In a toy's eye, this piece must glow evenly round a dark pupil when one small LED shines from behind. It lies in an oval pocket, 21.6 × 16.0 mm, round a raised pupil of 16.0 × 11.2 mm whose centre is 1 mm above the pocket's. The pocket's wall has a notch at its lowest point, 2.2 mm wide and 0.35 mm deep, for gate marks. The pocket is 1.8 mm deep; a clear dome with a 1.05 mm wall stands on the piece and needs at least 0.4 mm of that depth. Beneath, only a ledge about 0.7 mm wide and the floor above the pupil give support, the rest being open to the light. A thumb can press the dome with 50 N. Two per toy make 200,000 a year.

A clear ring would show the LED as a bright dot, so this one is opal and scatters the light. Polycarbonate stays tough as a narrow ring under the dome. Pressed with 50 N, it bears on roughly 35 mm² of ledge at about 1.4 MPa.

It is a flat injection moulding 1.2 mm thick, which leaves 0.6 mm of pocket to hold the dome. The outline is 21.4 × 15.8 mm, 0.1 mm clear all round, and 0.45 mm at the notch, where the gate must sit. The hole has only 0.05 mm round the pupil, so little direct light escapes there.

Because the hole sits 1 mm high, the ring is 3.25 mm wide at the bottom and 1.25 mm at the top.

The eye cannot glow evenly all round while the floor above the pupil is closed. From 4 mm above the pocket's centre upward that floor blocks the LED, so about a fifth of the ring's face gets only light that scatters along the ring, and stays dim. No shape of the ring cures this, so the designer of the eye cup, which forms the pocket and the pupil, is asked to open the floor as far as the 0.7 mm ledge, leaving two webs 1.5 mm wide, one toward each end, to carry the pupil. Light then has to spread only 0.75 mm from each side to cover a web, in opal 1.2 mm thick. The ring suits the opened floor as it is: it covers the new slot, and the ledge alone already bears the 50 N above. The slot is only 0.6 to 0.7 mm wide at the top, so a lit sample of cup and ring must show whether the top is then bright enough.

The model, in CadQuery:

```python
"""Light ring. An opal screen over the opening in the pocket's floor.

Z = 0 is the ring's underside, on the pocket's floor, and X = Y = 0 is the pocket's centre, with Y up.
CUP_FLOOR and RING_TOP are heights from a plane 0.3 below the pocket's rim; only their difference is used.
"""

import cadquery as cq

FIT = 0.1  # between mouldings that sit in each other
CUP_FLOOR = -1.5
RING_TOP = -0.3
LENS_A = 10.7
LENS_B = 7.9
BAFFLE_A = 8
BAFFLE_B = 5.6
BAFFLE_UP = 1

ring = (
    cq.Workplane("XY")
    .ellipse(LENS_A, LENS_B)
    .moveTo(0, BAFFLE_UP)
    .ellipse(BAFFLE_A + FIT / 2, BAFFLE_B + FIT / 2)
    .extrude(RING_TOP - CUP_FLOOR)
)

result = ring
```
